Two large belt pulleys in a robot arm need a rim on each side to keep their AT5 belts from running off, which makes four rims a robot and 1600 a year. Each pulley measures Ø81.6 over its teeth, the belt's back stands 1.5 mm above them, and each face offers three M3 threads on a 68 mm circle; on one face a Ø56 hub stands out, over which the rim must pass. The tightest places leave a space of Ø88, and 3 mm beyond the pulley's face; the pulleys turn at up to about 2900 rpm, indoors, and the belt only brushes the rims.

The belt's back runs at Ø84.6, so I make the rim Ø86: it stands 0.7 mm above the belt and keeps 1 mm from the Ø88 space all round. From the tooth tips outward its inner face leans away by 0.6 mm, about 15°, so a wandering belt is led back and does not catch on an edge.

With a bore of 56.2 mm it slips over the hub, and the same piece fits the plain faces too, so one part serves all four places.

It is 2 mm thick, just enough to sink the M3 countersunk heads, whose cones are up to 1.86 mm deep. No screw head then stands out of it.

I turn it from 6061-T6 tube, flare included, and part it off, which wastes less than solid bar. A jig places the three countersunk holes.

CAD program (build123d, mm):

```python
"""Pulley flange."""

from math import cos, pi, radians, sin
from typing import NamedTuple
from build123d import *

DOWN = (0, 0, -1)
HANG = (Align.CENTER, Align.CENTER, Align.MAX)
PITCH = {3: 0.5, 4: 0.7, 5: 0.8, 6: 1, 8: 1.25, 10: 1.5, 16: 1.5}  # ISO metric coarse, and fine for M16
CLEAR = {3: 3.4, 4: 4.5, 5: 5.5, 6: 6.6, 8: 9}  # ISO 273 medium


class Holes(NamedTuple):
    """Equal holes: their mouths, the way into the metal, and whether they are drilled, tapped, reamed, sunk flat or countersunk."""
    spots: list
    way: tuple
    d: float
    depth: float
    kind: str = "drill"
    through: bool = False


def polar(r, angle):
    return r * cos(radians(angle)), r * sin(radians(angle))


def circle_of(count, pcd, z, start=0, x=0):
    return [(x + u, v, z) for u, v in (polar(pcd / 2, start + 360 * k / count) for k in range(count))]


COUNTERSINK = {CLEAR[3]: 6.8, CLEAR[5]: 11.3}  # ISO 10642 M3 and M5
BELT_PITCH = 5
CORD_LINE = 0.6
LARGE_TEETH = 52


def tip_radius(teeth):
    return BELT_PITCH * teeth / (2 * pi) - CORD_LINE


LARGE_R = tip_radius(LARGE_TEETH)
NUT_PULLEY_HUB = 56
CHEEK_D, CHEEK_BORE, CHEEK_T, CHEEK_FLARE, CHEEK_PCD = 86, NUT_PULLEY_HUB + 0.2, 2, 0.6, 68  # flanges of the two large pulleys
CHEEK_HOLES = Holes(circle_of(3, CHEEK_PCD, CHEEK_T, 30), DOWN, CLEAR[3], CHEEK_T, "countersink", True)


def cut_holes(*sets):
    """A blind thread is drilled three pitches deeper, and a blind reamed hole has 2 of its drill below it."""
    for holes in sets:
        with Locations(*[Plane(spot, z_dir=-Vector(holes.way)) for spot in holes.spots]):
            Cylinder(holes.d / 2, holes.depth, align=HANG, mode=Mode.SUBTRACT)
            if holes.kind == "tap" and not holes.through:
                Cylinder((holes.d - PITCH[holes.d]) / 2, holes.depth + 3 * PITCH[holes.d], align=HANG, mode=Mode.SUBTRACT)
            if holes.kind == "ream" and not holes.through:
                Cylinder((holes.d - 0.2) / 2, holes.depth + 2, align=HANG, mode=Mode.SUBTRACT)
            if holes.kind == "countersink":
                Cone(holes.d / 2, COUNTERSINK[holes.d] / 2, (COUNTERSINK[holes.d] - holes.d) / 2, align=HANG, mode=Mode.SUBTRACT)


def half_section(corners):
    """The half section of a turned piece through corners (diameter, z), or (diameter, z, chamfer)."""
    with BuildSketch(Plane.XZ) as sketch:
        with BuildLine():
            Polyline(*[(corner[0] / 2, corner[1]) for corner in corners], close=True)
        make_face()
        for d, z, *size in corners:
            if size:
                chamfer(sketch.vertices().sort_by_distance((d / 2, z, 0))[0], size[0])
    return sketch.sketch


CHEEK_SECTION = [(CHEEK_BORE, 0), (2 * LARGE_R, 0), (CHEEK_D, CHEEK_FLARE), (CHEEK_D, CHEEK_T), (CHEEK_BORE, CHEEK_T)]

with BuildPart() as flange:
    revolve(half_section(CHEEK_SECTION), Axis.Z)
    cut_holes(CHEEK_HOLES)

result = flange.part
```
